The fork carries a robot's tilting tool head and two motors. Its tilt axis is the datum. At 330 mm behind, the forearm offers a 79.9 mm spigot 4 high, a hole 56 up for a 6 mm dowel that the fork carries, and M8 screws at ±42 across and ±56 up. The head is 84 mm wide, sweeps a 105 mm radius and tilts 135° either way with a 63 mm tool. An 86 mm drive spigot enters one cheek and a 70 mm bearing seat the other, their flanges resting 62 mm from the centreline. The motors, 40 mm square and 110 long, lie crosswise at 190.5 and 259.5 mm, one from each side, on plates with M4 screws at ±16 along and ±30 up. Four leads enter from behind. A belt runs from each motor along the outer face to the tilt axis, under a screwed cover 32 mm deep. Bending reaches 340 N m at the rear, in oil mist. All must pass a 250 mm round opening. 300 a year.

I cast the fork in A356 in sand, heat treated to T6. One core makes the head's gap and one the motor room.

The gap is 88 mm wide, 2 mm a side more than the head, which leaves cheeks 18 mm thick. The web stands 118 mm behind the axis, outside the 105 mm sweep. At 135° its upper corner is (118 − 69) × 0.707 = 35 mm from the tool's centreline, and the tool needs 31.5.

The motor room is 102 mm wide inside. A 110 mm motor hung from the outer face ends 3 mm short of the far wall. Its side walls are 11 mm thick, enough for the plates' M4 threads. Openings above and below, with milled rims, give access to the plugs.

At the rear, 340 N m loads an M8 screw with at most 340 / 4 × √(1/0.042² + 1/0.056²) = 2530 N, at the worst angle of roll. The body is 140 mm high over the milled rims and 124 wide, well inside the round opening even with covers on.

The model, in CadQuery:

```python
"""Wrist fork."""

import math
import cadquery as cq


def polar(radius, angle):
    return radius * math.cos(math.radians(angle)), radius * math.sin(math.radians(angle))


def grid(xs, ys):
    return [(x, y) for x in xs for y in ys]


def belt_span(first, second, teeth):
    """The distance between two pulleys at which a belt of so many teeth is tight."""
    r1, r2, span = first * BELT_PITCH / (2 * math.pi), second * BELT_PITCH / (2 * math.pi), teeth * BELT_PITCH / 2
    for _ in range(8):
        slant = math.asin((r1 - r2) / span)
        span = (teeth * BELT_PITCH - r1 * (math.pi + 2 * slant) - r2 * (math.pi - 2 * slant)) / (2 * math.cos(slant))
    return span


PITCH = {4: 0.7, 8: 1.25}
DRILL_POINT = 140
LEAD = 0.5  # lead-in on bores and spigots
DRAFT = 1
STOCK = 3
DOWEL = 6
DOWEL_SEAT = 6
CASE_PIN = 3
MARK = 4  # at the tilt axis's zero, a pin of this size lies in both fork and head
GRIP_FLANGE = 3
BELT_PITCH = 3
PILOT_HEIGHT = 4
TUBE_BORE = 72
TUBE_PCD = 112
FORK_END, FORK_R, FORK_HALF, FORK_GAP, FORK_WEB, FORK_PILOT = 330, 68, 62, 44, 118, 80  # a tool as wide as the flange clears the web
FORK_ROOM_X, FORK_ROOM_HALF, FORK_ROOM_Z = (FORK_WEB + 8, 312), 51, 60
HATCH_X, HATCH_SIZE, HATCH_Z, HATCH_OPENING = 233, (166, 100), 70, (134, 62)
SIDE_COVER_END = 321
SIDE_SCREW_R = 61.5
WRIST_TEETH = (30, 24)
WRIST_BELT_TEETH = (154, 200)
J5_SPAN, J6_SPAN = (belt_span(*WRIST_TEETH, teeth) for teeth in WRIST_BELT_TEETH)
MOTOR_WINDOW = (62, 46)
ADAPTER_D = 86
ADAPTER_FLANGE = 106
CAP_D = 70
CAP_FLANGE = 90
FORK_POINTS = grid((-42, 42), (-56, 56))
HATCH_POINTS = grid((-61, 5.5, 72), (-41, 41))
SIDE_POINTS = (
    [polar(SIDE_SCREW_R, a) for a in (135, 180, 225)]
    + grid((12, 104, 196, 288), (-SIDE_SCREW_R, SIDE_SCREW_R))
    + grid((SIDE_COVER_END - 6.5,), (-31, 31))
)
WRIST_PLATE_POINTS = grid((-16, 16), (-30, 30))
FORK_PILOT_DEPTH = PILOT_HEIGHT + GRIP_FLANGE + 0.5
FORK_TOP_POINTS = grid((-2, 26), (-(FORK_HALF + FORK_GAP) / 2,))
J5_MARK_AT = (-56, 18)  # with the cover on the +Y side off, a pin goes through the cheek into the tilting head

# machined faces, each looking out of the part
FORK_REAR = cq.Workplane("YZ", origin=(FORK_END, 0, 0))
RIGHT = cq.Workplane("XZ", origin=(0, -FORK_HALF, 0))
LEFT = cq.Workplane(cq.Plane(origin=(0, FORK_HALF, 0), xDir=(1, 0, 0), normal=(0, 1, 0)))
FORK_TOP = cq.Workplane("XY", origin=(0, 0, FORK_R - 0.5))


def oblong(x, length, width, corner):
    return cq.Sketch().push([(x, 0)]).rect(length, width).reset().vertices().fillet(corner)


def drafted(outline, depth, edge=0):
    """An outline in x and z, drawn both ways from y = 0, with draft and rounded edges."""
    half = outline.extrude(depth, taper=DRAFT)
    if edge:
        half = half.faces("<Y").edges().fillet(edge)
    return half.mirror("XZ", union=True)


def revolved(at, points, profile):
    """Solids of revolution at points of a workplane, from corners (r, z)."""
    solid = cq.Workplane("XZ").polyline(profile).close().revolve(360, (0, 0, 0), (0, 1, 0)).val()
    return at.pushPoints(points).eachpoint(lambda loc: solid.moved(loc), True)


def drill(at, points, d, depth, core, drilled_depth):
    """Blind holes, finished to the depth, with the drill's core and point below."""
    point_length = core / 2 / math.tan(math.radians(DRILL_POINT / 2))
    return revolved(at, points, [
        (0, 0), (d / 2, 0), (d / 2, -depth),
        (core / 2, -depth), (core / 2, -drilled_depth), (0, -drilled_depth - point_length),
    ])


def tapped(at, points, d, depth):
    return drill(at, points, d, depth, round(d - PITCH[d] + 0.01, 1), depth + 2.5 * PITCH[d])


def dowel_hole(at, point, d):
    return drill(at, [point], d, DOWEL_SEAT, d - 0.2, DOWEL_SEAT + 1)


def bore(at, d, depth):
    return revolved(at, [(0, 0)], [(0, 0), (d / 2 + LEAD, 0), (d / 2, -LEAD), (d / 2, -depth), (0, -depth)])


# casting: round about the tilt axis, square at the rear
r = FORK_R + 1
outline = (
    cq.Workplane("XZ")
    .moveTo(FORK_END + 4, r)
    .lineTo(0, r)
    .threePointArc((-r, 0), (0, -r))
    .lineTo(FORK_END + 4, -r)
    .close()
)
hatch_lump = oblong(HATCH_X, HATCH_SIZE[0] + 6, 2 * (HATCH_Z + STOCK), 4)
fork = drafted(outline, FORK_HALF + STOCK).union(
    drafted(cq.Workplane("XZ").placeSketch(hatch_lump), HATCH_SIZE[1] / 2 + 2, 2)
)

# sides, rear and hatch faces
fork = fork.intersect(FORK_REAR.rect(2 * FORK_HALF, 2 * HATCH_Z).extrude(-(FORK_END + FORK_R + 10)))

# cores
gap = oblong((FORK_WEB - FORK_R - 35) / 2, FORK_WEB + FORK_R + 35, 2 * FORK_R + 70, 16)
room = oblong(sum(FORK_ROOM_X) / 2, FORK_ROOM_X[1] - FORK_ROOM_X[0], 2 * FORK_ROOM_Z, 9)
hatch = oblong(HATCH_X, HATCH_OPENING[0], 2 * HATCH_Z + 70, 12)
fork = (
    fork.cut(drafted(cq.Workplane("XZ").placeSketch(gap), FORK_GAP, 12))
    .cut(drafted(cq.Workplane("XZ").placeSketch(room), FORK_ROOM_HALF, 6))
    .cut(drafted(cq.Workplane("XZ").placeSketch(hatch), HATCH_OPENING[1] / 2, 8))
    .cut(FORK_REAR.circle(TUBE_BORE / 2).extrude(FORK_ROOM_X[1] - 8 - FORK_END))
)

# cheeks and motor seats
for side, span, d, flange in ((RIGHT, J5_SPAN, ADAPTER_D, ADAPTER_FLANGE), (LEFT, J6_SPAN, CAP_D, CAP_FLANGE)):
    wall = FORK_HALF - FORK_ROOM_HALF
    window = oblong(span + 5, *MOTOR_WINDOW, 6.5)
    plate_points = [(span + x, y) for x, y in WRIST_PLATE_POINTS]
    cheek_points = [polar((flange - 10) / 2, 30 + 60 * k) for k in range(6)]
    fork = (
        fork.cut(side.placeSketch(window).extrude(-wall - 1))
        .cut(bore(side, d, FORK_HALF - FORK_GAP + 1))
        .cut(tapped(side, SIDE_POINTS, 4, 11.5))
        .cut(tapped(side, cheek_points, 4, 10))
        .cut(side.pushPoints(plate_points).circle(4 / 2).extrude(-wall - 1))
    )

# hatch threads
for side in (1, -1):
    seat = cq.Workplane("XY", origin=(HATCH_X, 0, side * HATCH_Z))
    fork = fork.cut(seat.pushPoints(HATCH_POINTS).circle(6 / 2).extrude(-13 * side))

# rear flange, top threads, dowel and mark
fork = (
    fork.cut(bore(FORK_REAR, FORK_PILOT, FORK_PILOT_DEPTH))
    .cut(tapped(FORK_REAR, FORK_POINTS, 8, 15))
    .cut(dowel_hole(FORK_REAR, (0, TUBE_PCD / 2), DOWEL))
    .cut(FORK_TOP.pushPoints(FORK_TOP_POINTS).circle(9 / 2).extrude(2))
    .cut(tapped(FORK_TOP, FORK_TOP_POINTS, 4, 9.5))
    .cut(dowel_hole(RIGHT, (ADAPTER_FLANGE / 2 - 5, 0), CASE_PIN))
    .cut(LEFT.pushPoints([(J5_MARK_AT[0], -J5_MARK_AT[1])]).circle(MARK / 2).extrude(-(FORK_HALF - FORK_GAP + 1)))
)

result = fork
```
